The turning head of a card dealer needs a floor that joins its tower to the hub below. Datum: the hub's top face on the axis, x forward.

Below: the hub's face is 33 mm across with a pilot 10 mm in diameter and 3 high, and M3 threads on a 17 mm circle at 45 degrees to x. A driver, 6 mm thick, must pass down the axis. A fixed cap, 56 across, lies 1 mm beneath the face.

Above: the tower is 105 x 80 outside and 91 x 66 inside, with 9 mm square blocks in its inner corners and M3 threads at x ±41.5, y ±29. It must be located, not just screwed. Inside, a 32 mm square webcam looks up from x -26, with holes on a 28 mm square and solder joints beneath. A 280 g battery, 67 x 36.5 x 54 high, stands outside the -y wall with its middle 59 mm off the axis.

The joint carries 2 N m about the axis, and 2.2 N m of tilt when a hand presses on the head. Quantity: two a year.

The battery sets the width. A disc 132 mm across reaches under it, and the disc is cut flush with the tower at 105 mm front and rear.

It is printed in PETG on its underside, so the bed gives the flat face that seats on the hub. At 8 mm thick it has room for countersunk heads on both faces: the hub's screws go in from above, the tower's from beneath.

A 10.2 mm recess centres the plate on the hub's pilot and narrows to a 6.2 mm bore for the driver. The recess's roof is conical, so it prints without support.

Two keys, 2 mm high and 72.6 mm long, fit inside the tower's side walls and between its corner blocks with 0.2 mm of play. They locate the tower to within that play. The torque stays with the four screws, since their countersunk heads have no play: 2 N m at 50.6 mm from the axis is 10 N a screw, which the clamped faces hold by friction. Four posts, 5 mm high, keep the webcam's solder joints clear and take tapping screws.

The part in CadQuery (millimetres):

```python
"""Base plate."""

import math
import cadquery as cq

SINK_HEAD = {3: (6.72, 1.86), 4: (8.96, 2.48)}
CLEARANCE = {3: 3.4, 4: 4.5}
PUSH = 0.2
TAPPING_PILOT = 1.9  # for 2.2 mm tapping screws
LEAD_IN = 0.4
HUB_PCD = 17
HUB_PILOT_D, HUB_PILOT_H = 10, 3
HUB_BORE = 6.2
PLATE_D, PLATE_T, PLATE_R = 132, 8, 2.5
TOWER_L = 105
TOWER_W = 80
WALL = 7
FACE_X, FACE_Y = TOWER_L / 2, TOWER_W / 2
INNER_X, INNER_Y = FACE_X - WALL, FACE_Y - WALL
CORNER = 9
TOWER_BOLTS = [(x * (INNER_X - 4), y * (INNER_Y - 4)) for x in (-1, 1) for y in (-1, 1)]
CAMERA_X = -26
CAMERA_PITCH = 28
CAMERA_POST = 5


def polar(radius, angles):
    return [(radius * math.cos(math.radians(a)), radius * math.sin(math.radians(a))) for a in angles]


def sunk_hole(points, d, depth):
    """Clearance hole with a countersink for ISO 10642, down from the current points."""
    return points.cskHole(CLEARANCE[d], SINK_HEAD[d][0], 90, depth)


HUB_BOLTS = polar(HUB_PCD / 2, range(45, 360, 90))
CAMERA_BOLTS = [(CAMERA_X + x * CAMERA_PITCH / 2, y * CAMERA_PITCH / 2) for x in (-1, 1) for y in (-1, 1)]

top = cq.Workplane("XY", origin=(0, 0, PLATE_T))

plate = (
    cq.Workplane("XY")
    .circle(PLATE_D / 2)
    .extrude(PLATE_T)
    .intersect(cq.Workplane("XY").rect(TOWER_L, PLATE_D + 1).extrude(PLATE_T))
    .faces(">Z")
    .edges("%CIRCLE")
    .fillet(PLATE_R)
)

# keys that locate the tower
keys = (
    top.pushPoints([(0, -(INNER_Y - 1.7)), (0, INNER_Y - 1.7)])
    .rect(2 * (INNER_X - CORNER - 0.2), 3)
    .extrude(2)
    .faces(">Z")
    .edges()
    .chamfer(0.6)
)
plate = plate.union(keys)

posts = top.pushPoints(CAMERA_BOLTS).circle(2.8).extrude(CAMERA_POST)
plate = (
    plate.union(posts)
    .copyWorkplane(top.workplane(offset=CAMERA_POST))
    .pushPoints(CAMERA_BOLTS)
    .hole(TAPPING_PILOT, 6.4)
)

plate = sunk_hole(plate.copyWorkplane(top).pushPoints(HUB_BOLTS), 3, PLATE_T)

seat, bore, deep = (HUB_PILOT_D + PUSH) / 2, HUB_BORE / 2, HUB_PILOT_H + 0.5  # for the hub's pilot, and a driver's way down the axis
plate = plate.cut(
    cq.Workplane("XZ")
    .polyline([(0, 0), (seat + LEAD_IN, 0), (seat, LEAD_IN), (seat, deep), (bore, deep + seat - bore), (bore, PLATE_T), (0, PLATE_T)])
    .close()
    .revolve(360, (0, 0), (0, 1))
)

plate = sunk_hole(plate.faces("<Z").workplane(origin=(0, 0, 0)).pushPoints(TOWER_BOLTS), 3, PLATE_T)

result = plate
```
